A light tension spring takes the weight off the tester's tool slide. Its upper hook needs a holder on the left side of the block that moves up and down above the tool.

The datum is the block's left face, at the height of its two M3 threads. These lie 10 mm in front of and 10 mm behind the tool's axis, and the block's face ends 21 mm behind it. The spring is 7 mm across, of 0.7 mm wire. It hangs 32 mm behind the axis and 8 mm out from the face, and its hook must bear about 3 mm below the threads' line. It pulls straight down with at most 12.4 N.

The holder travels 30 mm with the block, in clean indoor air. One a year.

The spring hangs behind the block and out to one side, so the holder is an angle: a strip along the block's face, and a tab that turns outwards 32 mm behind the axis. One bend in 1.5 mm stainless sheet makes it, and it needs no coating.

The strip is 10 mm high and stands on edge, so the pull bends it the stiff way. From the rear screw to the spring is 22 mm: 12.4 x 22 = 273 Nmm, and 273 / 24 = 11 MPa. The spring also hangs 7.25 mm outside the middle of the strip's thickness and twists it: 12.4 x 7.25 = 90 Nmm, which gives about 13 MPa of shear. Together that is √(11² + 3 x 13²) = 25 MPa, and the sheet yields at about 200.

The tab reaches 12 mm out, with a 2.5 mm eye 8 mm from the face, which leaves the spring's coils 4.5 mm clear of that plane. The eye's centre is 2 mm below the threads' line, so the hook bears on its lower edge at 3.25 mm. Under it 1.75 mm of metal remain. Two 3.4 mm holes take the screws.

The model, in build123d:

```python
"""Spring hanger."""

from build123d import *

RIGHT = (1, 0, 0)
BACK = (0, 1, 0)


def grid(xs, ys, zs):
    """All points with these coordinates; each is a number or several."""
    xs, ys, zs = (v if isinstance(v, (tuple, list)) else (v,) for v in (xs, ys, zs))
    return [(x, y, z) for x in xs for y in ys for z in zs]


def pair(half, middle=0):
    return middle - half, middle + half


CLEARANCE = {2: 2.4, 3: 3.4, 4: 4.5, 5: 5.5, 6: 6.6, 8: 9}
LIFT_ARM_W = 32
LIFT_ARM_H = 10
LIFT_ARM_SCREW_Y = 10
BALANCE_Y = 32
HANGER_T, HANGER_TAB, HANGER_EYE, HANGER_EYE_X, HANGER_EYE_Z = 1.5, 12, 2.5, -8, -2
BELOW = (Align.CENTER, Align.CENTER, Align.MAX)


def facing(points, way):
    """A place at each point, with its z axis along way."""
    return [Plane(point, x_dir=BACK if way[0] else RIGHT, z_dir=way).location for point in points]


def holes(points, way, d, depth):
    """Holes into the face that looks along way."""
    with Locations(*facing(points, way)):
        Cylinder(d / 2, depth, align=BELOW, mode=Mode.SUBTRACT)


def outline(corners, plane=Plane.XY):
    """A sketch through corners (x, y), or (x, y, radius) where they are rounded."""
    with BuildSketch(plane) as sketch:
        with BuildLine():
            Polyline(*[corner[:2] for corner in corners], close=True)
        make_face()
        for x, y, radius in (corner for corner in corners if len(corner) == 3):
            fillet(sketch.vertices().sort_by_distance((x, y, 0))[0], radius)
    return sketch.sketch


t, start, (front, back) = HANGER_T, -LIFT_ARM_W / 2, pair(HANGER_T / 2, BALANCE_Y)
section = [(0, start), (0, back, 2 * t), (-HANGER_TAB, back), (-HANGER_TAB, front), (-t, front, t), (-t, start)]
with BuildPart() as hanger:
    extrude(outline(section), LIFT_ARM_H / 2, both=True)
    holes(grid(0, pair(LIFT_ARM_SCREW_Y), 0), RIGHT, CLEARANCE[3], t)
    holes([(HANGER_EYE_X, back, HANGER_EYE_Z)], BACK, HANGER_EYE, t)

result = hanger.part
```
